Four quadcopter arms meet in a square joint, and this piece closes that joint from above. It lies flat on the arm roots all round. Measured from the joint's centre, M3 screws pass through it at (±30.5, ±30.5) mm into 5 mm posts that stand on it, and four press nuts, with shanks 4.2 mm across and 0.9 mm long, sit in it at 31.5 mm out on both axes. It must hold the arms down as far out as 8 mm beyond each corner screw, and leave room inside for a 49 × 38 mm circuit board. In full-power flight each arm presses up on its corner with about 12 N; a hard landing raises that to 245 N on one corner. The aircraft must be very light, flies outdoors in dry weather and is built 500 times a year.

Since the arms support this piece all round, it needs thickness for the nuts more than strength, except at the ears. Glass-epoxy laminate has two thirds of the density of aluminium, so a 2 mm plate weighs what 1.3 mm of metal would, and it takes the press nuts' 0.9 mm shanks. It is routed from sheet, which suits a flat ring with round holes.

The 52 mm opening clears the board by 1.5 mm at each end. Small bumps in the outer edge keep about 2 mm of material outside the nut holes. Ears at the corners reach 8.5 mm past the screws.

The ears are the weak spot. In flight, 12 N at an ear's tip, 6 mm from the post, gives 8 MPa on a section 13.5 mm wide. In the hard landing the same sum gives about 160 MPa, more than phenolic can be trusted with. Phenolic breaks in bending at 100 to 150 MPa, so by this sum phenolic ears would fail the hard landing, by up to 60%. The plate is therefore glass-epoxy laminate, cut at 45° to the sheet's edges so that the weave runs along the diagonals and out into all four ears. That breaks at about 350 MPa, twice the stress here, and weighs about 2 g more than phenolic. The ear should also give and shift the load toward the post, but that needs a press test, and the choice of sheet doesn't count on it.

The model, in OpenSCAD:

```openscad
// Clamp plate.

$fn = 96;

CLAMP_T = 2;  // glass-epoxy laminate, its weave along the diagonals and out into the ears
// screw places from the centre
CORNER = 30.5;
MID_SIDE = 31.5;
OPENING = 52;
OPENING_R = 7;
RING_SIDE = 34;
RING_EAR = 41.5;
RING_BUMP = 36;
M3_CLEAR = 3.2;
PRESS_NUT_HOLE = 4.2;
eps = 0.01;

RING_QUARTER = [
    [RING_BUMP, 0, 6],
    [RING_SIDE, 6, 8],
    [RING_SIDE, 18, 30],
    [RING_EAR, RING_EAR, 6],
    [18, RING_SIDE, 30],
    [6, RING_SIDE, 8]
];
RING = [for (a = [0, 90, 180, 270], c = RING_QUARTER)
    concat(turned(c[0], c[1], a), [c[2]])];

function turned(x, y, angle) =
    [x * cos(angle) - y * sin(angle), x * sin(angle) + y * cos(angle)];

function unit(v) = v / norm(v);

// Points of the arc of radius r that rounds corner p between its neighbours a and b.
function corner_arc(a, p, b, r) =
    let (
        u = unit(a - p),
        v = unit(b - p),
        half = acos(u * v) / 2,
        centre = p + unit(u + v) * r / sin(half),
        start = p + u * r / tan(half) - centre,
        start_angle = atan2(start[1], start[0]),
        sweep = sign(cross(v, u)) * (180 - 2 * half),
        steps = ceil(abs(sweep) * $fn / 360)
    )
    [for (i = [0 : steps])
        let (t = start_angle + sweep * i / steps)
        centre + r * [cos(t), sin(t)]];

// A face through corners [x, y, radius], counterclockwise.
module outline(corners) {
    n = len(corners);
    points = [for (c = corners) [c[0], c[1]]];
    polygon([for (i = [0 : n - 1])
        each corner_arc(points[(i + n - 1) % n], points[i],
                        points[(i + 1) % n], corners[i][2])]);
}

module hole(d) {
    translate([0, 0, -eps])
        cylinder(d = d, h = CLAMP_T + 2 * eps);
}

difference() {
    linear_extrude(CLAMP_T)
        outline(RING);

    translate([0, 0, -eps])
        linear_extrude(CLAMP_T + 2 * eps)
            offset(r = OPENING_R)
                square(OPENING - 2 * OPENING_R, center = true);

    for (x = [-CORNER, CORNER], y = [-CORNER, CORNER])
        translate([x, y, 0])
            hole(M3_CLEAR);

    for (a = [0, 90, 180, 270])
        rotate([0, 0, a])
            translate([MID_SIDE, 0, 0])
                hole(PRESS_NUT_HOLE);
}
```
